The right side of an etcher's aluminium vacuum chamber stays in view above the stand's white panels, and we need a matching face to cover it, 40 a year. That side is flat, 366 mm deep and 268 mm high; supports project 41 mm from it directly below and end at a bar that stands 12 mm higher than they do, and the base of the plasma source overhangs it by up to 49 mm directly above, with a cable gland under it that can be unscrewed. The wall is held at about 45 °C and may be tapped up to 10 mm deep, and the cover bears only its own weight, gets wiped clean, and must come off sideways with chamber and source in place.

Nothing loads this cover and the wall behind it is flat, so a plain sheet does the job. I have it laser cut, which needs no tool at 40 a year, and powder coated to match the panels. Aluminium 5052 won't rust where wiping or a slipped key scratches the paint.

The sheet is 366 x 266 x 2 mm. Its height leaves 1 mm over the supports and 1 mm under the source's base, so once the cable gland there is unscrewed, its top can be tipped out from under that base and the sheet lifted over the bar. It weighs about 0.5 kg (0.19 litres x 2.7), which five M5 button screws hold easily. Four of their 5.5 mm holes stand in a row 13 mm from the rear edge, 68 mm apart, and the fifth holds the upper front corner. The corners are rounded by 2 mm.

The model, in CadQuery:

```python
"""Right chamber cover."""

import cadquery as cq

CLEARANCE = {3: 3.4, 4: 4.5, 5: 5.5, 6: 6.6, 8: 9, 10: 11, 12: 13.5}
SHEET = 2
CHAMBER_H = 268
CHAMBER_FRONT = -205
CHAMBER_BACK = 161
CHAMBER_COVER_SPOTS = [(148, z) for z in (44, 112, 180, 248)] + [(-190, 248)]

cover = (
    cq.Workplane("YZ", origin=(-SHEET / 2, 0, 0))
    .moveTo((CHAMBER_FRONT + CHAMBER_BACK) / 2, CHAMBER_H / 2)
    .rect(CHAMBER_BACK - CHAMBER_FRONT, CHAMBER_H - 2)
    .extrude(SHEET)
    .edges("|X")
    .fillet(2)
    .faces(">X")
    .workplane(origin=(0, 0, 0))
    .pushPoints(CHAMBER_COVER_SPOTS)
    .hole(CLEARANCE[5])
)

result = cover
```
